In a two-stage robot joint this sun gear drives the second stage: it takes 6.2 Nm at peak from a carrier plate and turns three planets at up to 800 rpm, in grease. With the planets' front faces as zero, the planets (27 teeth, module 0.6, 20°, on a 27 mm circle, fixed ring of 72 teeth) reach back to 8.5 mm, a turning cage with a 13 mm hole lies at 8.8 to 10.6 mm, and the carrier plate at 10.9 to 13.3 mm. A 2.5 mm shaft passes through the centre at another speed, and a plastic thrust ring, 6.08 mm across and 1.2 mm thick, must sit in each end and stand 0.2 mm proud. The shop cannot grind flanks; it needs 1,500 a year.

A ring of 72 teeth and planets of 27 leave 72 - 2 × 27 = 18 teeth for the sun. Each mesh carries 6.2 / 3 / 0.0054 = 380 N, or about 240 MPa at the tooth root, so I use 16MnCr5, hobbed and case-hardened.

The same teeth run on into the carrier as a spline, so one hobbing pass cuts gear and drive. There the tips are ground from 12 down to 11.2 mm, which makes a shoulder for the plate to stop against. Pressed in over 2.4 mm, the 18 flanks see about 50 MPa.

At 12 mm the gear passes the cage's hole with 0.5 mm all round. The bore is 3.2 mm, clear of the shaft, and recesses 6 mm wide and 1 mm deep take the thrust rings. Each tooth is 0.02 mm thin, for what the quench moves.

The part in CadQuery (millimetres):

```python
"""Output sun. Its teeth run on, with their tips ground down, as the spline in the input carrier.

z runs toward the back, and the planets' front faces lie at z = 10."""

from math import acos, cos, degrees, hypot, pi, radians, sin, tan
import cadquery as cq

LEAD = 0.3  # lead-in chamfer
EDGE = 0.2  # broken edge
PRESSURE_ANGLE = 20
M2 = 0.6
SUN2 = 18
THINNING = 0.02
STAGE1_Z = 23.6
STAGE2_Z = 10
WASHER_T, END_PLAY = 0.2, 0.05
SIDE_ROOM = WASHER_T + 2 * END_PLAY
SUN_WASHER_D = 6
SUN_RECESS = 1
CARRIER_Z = 20.9
CARRIER_END = STAGE1_Z - SIDE_ROOM
SUN_BORE = 3.2
SPLINE_D = 11.2


def polar(d, angle):
    return cq.Vector(d / 2 * cos(radians(angle)), d / 2 * sin(radians(angle)), 0)


def spaced(count, first=0):
    return [first + 360 * k / count for k in range(count)]


def corners(outline):
    """The (radius, z) corners of a turned outline, with its chamfers."""
    points, out = [(row[0] / 2, row[1]) for row in outline], []
    for k, (row, (r, z)) in enumerate(zip(outline, points)):
        if len(row) == 2:
            out.append((r, z))
            continue
        for r1, z1 in (points[k - 1], points[(k + 1) % len(points)]):
            share = row[2] / hypot(r1 - r, z1 - z)
            out.append((r + (r1 - r) * share, z + (z1 - z) * share))
    return out


def tip_d(module, teeth):
    return module * (teeth + 2)


def gear_wire(module, teeth, thinning, tip):
    """Involute teeth, one of them on +X; each flank is the arc through three points of its involute."""
    alpha = radians(PRESSURE_ANGLE)
    base = module * teeth * cos(alpha)
    root = module * (teeth - 2.5)
    at_base = (pi / 2 - thinning / module) / teeth + tan(alpha) - alpha
    flank = [base + (tip - base) * share for share in (0, 0.45, 1)]
    # the ratio is held at 1 on the base circle itself
    half = [degrees(at_base - tan(acos(min(1, base / d))) + acos(min(1, base / d))) for d in flank]
    foot = half[0] + degrees(0.6 * module / root)  # where the root fillet ends
    tooth = []
    for side in (-1, 1):
        tooth.append(cq.Edge.makeThreePointArc(*[polar(d, side * a) for d, a in zip(flank, half)]))
        tooth.append(cq.Edge.makeTangentArc(polar(base, side * half[0]), polar(-2, side * half[0]), polar(root, side * foot)))
    tooth.append(cq.Edge.makeThreePointArc(polar(tip, -half[-1]), polar(tip, 0), polar(tip, half[-1])))
    tooth.append(cq.Edge.makeThreePointArc(polar(root, foot), polar(root, 180 / teeth), polar(root, 360 / teeth - foot)))
    axis = cq.Vector(0, 0, 0), cq.Vector(0, 0, 1)
    return cq.Wire.assembleEdges([e.rotate(*axis, a) for a in spaced(teeth) for e in tooth])


OUTPUT_SUN = [(SUN_WASHER_D, STAGE2_Z, EDGE), (tip_d(M2, SUN2), STAGE2_Z, LEAD), (tip_d(M2, SUN2), CARRIER_Z), (SPLINE_D, CARRIER_Z),
              (SPLINE_D, CARRIER_END, LEAD), (SUN_WASHER_D, CARRIER_END, EDGE), (SUN_WASHER_D, CARRIER_END - SUN_RECESS),
              (SUN_BORE, CARRIER_END - SUN_RECESS), (SUN_BORE, STAGE2_Z + SUN_RECESS), (SUN_WASHER_D, STAGE2_Z + SUN_RECESS)]

# What the hob leaves of a blank
hobbed = (
    cq.Workplane("XY")
    .add(gear_wire(M2, SUN2, THINNING, tip_d(M2, SUN2) + 0.1))
    .toPending()
    .extrude(CARRIER_END - STAGE2_Z)
    .translate((0, 0, STAGE2_Z))
)

result = (
    cq.Workplane("XZ")
    .polyline(corners(OUTPUT_SUN))
    .close()
    .revolve(360, (0, 0, 0), (0, 1, 0))
    .intersect(hobbed)
)
```
